The plate closes a toy robot's rear housing and carries its two turning eyes. Datum: the housing's top rim, midway between the eyes; mm, depths downward.

- Opening: ends of radius 18.0 centred on the eye axes (±21, 0), straight sides. Ledges 1.6 deep at (±21, ±17.3). Floor 16.6 deep, with 2.6 holes at (±34, 0) for 2.3 thread-forming screws, which come from below and reach 5.6 above the floor.
- Eye discs: 36.2 across, 0.3 above the rim. Under each, a 29 boss reaches 0.4 deep and a 3 peg 2.3 deep. The peg, 10 from the axis, points to the other eye at rest; it must stop at 65° each way.
- Eye gears: 9.6 journals rise to 0.4 deep and carry the discs; teeth start 5.2 deep.
- Idler gear, also 5.2 deep, on a 2 pin at (−7.2, 8.1), top 1.8 deep.
- Loads per eye: 90 N upward, 50 N rearward 16.7 above the rim, 0.45 N m twist.
- 50,000 a year.

Both eyes find their place from this plate, so I make it one ABS moulding. It is 1.6 mm thick at its edge, where it lies on the ledges, and 2.6 mm in the middle. That leaves 2 mm under the shallow dishes that take the discs' bosses.

Each eye has a bush with a 9.8 mm bore, 4.5 mm long. Its top ends 0.05 mm below the journal's, so the disc rides on the gear and not on the plate. Under a 90 N pull the gear's top face comes up against the bush's foot.

An arc slot in each dish stops the peg. The twist puts up to 45 N on the slot's end, about 9 MPa.

Two hollow posts reach the floor and take screws from below; the discs hide their open tops. A rearward push loads the rear ledge with 50 × 18.3 / 17.3 = 53 N. A rib joins the posts and bushes, and a small boss holds the idler's pin.

The model, in CadQuery:

```python
"""Eye plate. Z is up and +Y is the robot's rear; the housing's top rim lies at z = 75.8 and the eye axes at y = 32.7."""

import math
import cadquery as cq

THIN_WALL = 1.6
DRAFT = 1  # upright walls lean to leave the mould
LOW_DRAFT = 0.75  # on the tall walls
FIT_DRAFT = 0.6
PLAY = 0.2
PILOT_D = 1.8
BOSS_D = 5
BOSS_CORE_D = 2.8
PILOT_DEPTH = 7.4
SMALL_BOSS_D = 4.4
END_PLAY = 0.3
EYE_X, EYE_Y = 21, 32.7
PLINTH_TOP = 57
HOUSING_HALF, HOUSING_TOP, HOUSING_FLOOR_T = 19.6, 75.8, 2.2
PLATE_T = 1.6
FIELD_HALF, FIELD_T, PLATE_RIB_T = 15.9, 2.6, 2  # the plate's thicker middle
PLATE_SCREWS = [(-34, EYE_Y), (34, EYE_Y)]
DISC_BOSS_D, DISC_BOSS_H = 29, 0.7
JOURNAL_D = 9.6
EYE_STOP = 65
STOP_ARM, STOP_PEG_D, STOP_SLOT_W = 10, 3, 3.5
MODULE = 0.8
EYE_TEETH = 22
PINION_TEETH = 18
GEAR_W = 5
IDLER_PIN_D = 2
SERVO_EAR_T = 2.5
SERVO_UP = 6.8
SERVO_COLLAR_H = 4
SPLINE_H = 3


def lean(height, angle=DRAFT):
    """How far a drafted wall leans over that height."""
    return abs(height) * math.tan(math.radians(angle))


HOUSING_FLOOR = PLINTH_TOP + HOUSING_FLOOR_T
PLATE_FOOT = HOUSING_TOP - PLATE_T
FIELD_FOOT = HOUSING_TOP - FIELD_T
DISC_FOOT = HOUSING_TOP + END_PLAY
DISC_SEAT = DISC_FOOT - DISC_BOSS_H
SERVO_Z = PLINTH_TOP - SERVO_EAR_T
SPLINE_TOP = SERVO_Z + SERVO_UP + SERVO_COLLAR_H + SPLINE_H
GEAR_Z = SPLINE_TOP - SPLINE_H + 0.3
GEAR_TOP = GEAR_Z + GEAR_W
PINION_X = MODULE * PINION_TEETH / 2
MESH_ANGLE = math.degrees(math.acos((EYE_X - PINION_X) / (MODULE * (EYE_TEETH + PINION_TEETH) / 2)))
PINION_Y = EYE_Y + lean(EYE_X - PINION_X, MESH_ANGLE)
EYES = [(-EYE_X, EYE_Y), (EYE_X, EYE_Y)]


def bosses(places, d, root, tip, angle=DRAFT):
    """Drafted rounds, d across at their tips."""
    cone = cq.Solid.makeCone(
        d / 2 + lean(tip - root, angle),
        d / 2,
        abs(tip - root),
        cq.Vector(0, 0, root),
        cq.Vector(0, 0, math.copysign(1, tip - root)),
    )
    return cq.Workplane("XY").pushPoints(places).eachpoint(lambda loc: cone.moved(loc))


def pilots(places, mouth, floor, d=PILOT_D):
    """Cored holes, d across half way down, with a lead-in at the mouth."""
    taper = lean(floor - mouth, FIT_DRAFT)
    holes = bosses(places, d - taper, mouth, floor, FIT_DRAFT)
    return holes.add(bosses(places, d + taper - 0.02, mouth, mouth + math.copysign(0.4, floor - mouth), 35))


def stadium(half, root, tip, angle=DRAFT):
    """A slab round both eyes that narrows toward its tip."""
    return (
        cq.Workplane("XY", origin=(0, EYE_Y, root))
        .slot2D(2 * EYE_X + 2 * half, 2 * half)
        .extrude(tip - root, taper=angle)
    )


def stop_slot():
    """An arc on the inner side of the left eye's bush; the disc's peg meets its ends."""
    half = math.radians(EYE_STOP) - ((STOP_SLOT_W - STOP_PEG_D) / 2 - lean(DISC_SEAT - FIELD_FOOT)) / STOP_ARM
    c, s = math.cos(half), math.sin(half)
    w = STOP_SLOT_W / 2
    inner, outer = STOP_ARM - w, STOP_ARM + w
    end_x, end_y = STOP_ARM * c - w * s, STOP_ARM * s + w * c
    top = DISC_SEAT - PLAY
    return (
        cq.Workplane("XY", origin=(-EYE_X, EYE_Y, top))
        .moveTo(outer * c, -outer * s)
        .threePointArc((outer, 0), (outer * c, outer * s))
        .threePointArc((end_x, end_y), (inner * c, inner * s))
        .threePointArc((inner, 0), (inner * c, -inner * s))
        .threePointArc((end_x, -end_y), (outer * c, -outer * s))
        .close()
        .extrude(FIELD_FOOT - top)
    )


idler = [(-PINION_X, PINION_Y)]
bush_top, bush_foot = DISC_SEAT - 0.05, GEAR_TOP + END_PLAY
slot = stop_slot()
rib = (
    cq.Workplane("XY", origin=(0, EYE_Y, FIELD_FOOT))
    .rect(2 * PLATE_SCREWS[1][0], PLATE_RIB_T)
    .extrude(bush_foot + PLAY - FIELD_FOOT)
)

plate = stadium(HOUSING_HALF - THIN_WALL - 0.15, HOUSING_TOP, PLATE_FOOT)
# middle field, dishes under the discs with the slots that stop them, a rib, bushes, posts and the idler's upper seat
plate = (
    plate.union(stadium(FIELD_HALF, PLATE_FOOT, FIELD_FOOT, 20))
    .cut(bosses(EYES, DISC_BOSS_D + 1, HOUSING_TOP, DISC_SEAT - PLAY, 10))
    .cut(slot)
    .cut(slot.rotate((0, EYE_Y, 0), (0, EYE_Y, 1), 180))
    .union(rib)
    .union(bosses(EYES, JOURNAL_D + 2.8, FIELD_FOOT, bush_foot))
    .union(bosses(EYES, JOURNAL_D + 2.8, DISC_SEAT - PLAY, bush_top, 5))
    .cut(pilots(EYES, bush_foot, bush_top, JOURNAL_D + PLAY))
    .union(bosses(PLATE_SCREWS, BOSS_D, FIELD_FOOT, HOUSING_FLOOR, LOW_DRAFT))
    .cut(bosses(PLATE_SCREWS, BOSS_CORE_D, HOUSING_TOP, HOUSING_FLOOR + PILOT_DEPTH, LOW_DRAFT))
    .cut(pilots(PLATE_SCREWS, HOUSING_FLOOR, HOUSING_FLOOR + PILOT_DEPTH))
    .union(bosses(idler, SMALL_BOSS_D, FIELD_FOOT, bush_foot + 0.1))
    .cut(pilots(idler, bush_foot + 0.1, PLATE_FOOT + PLAY, IDLER_PIN_D + 0.15))
)

result = plate
```
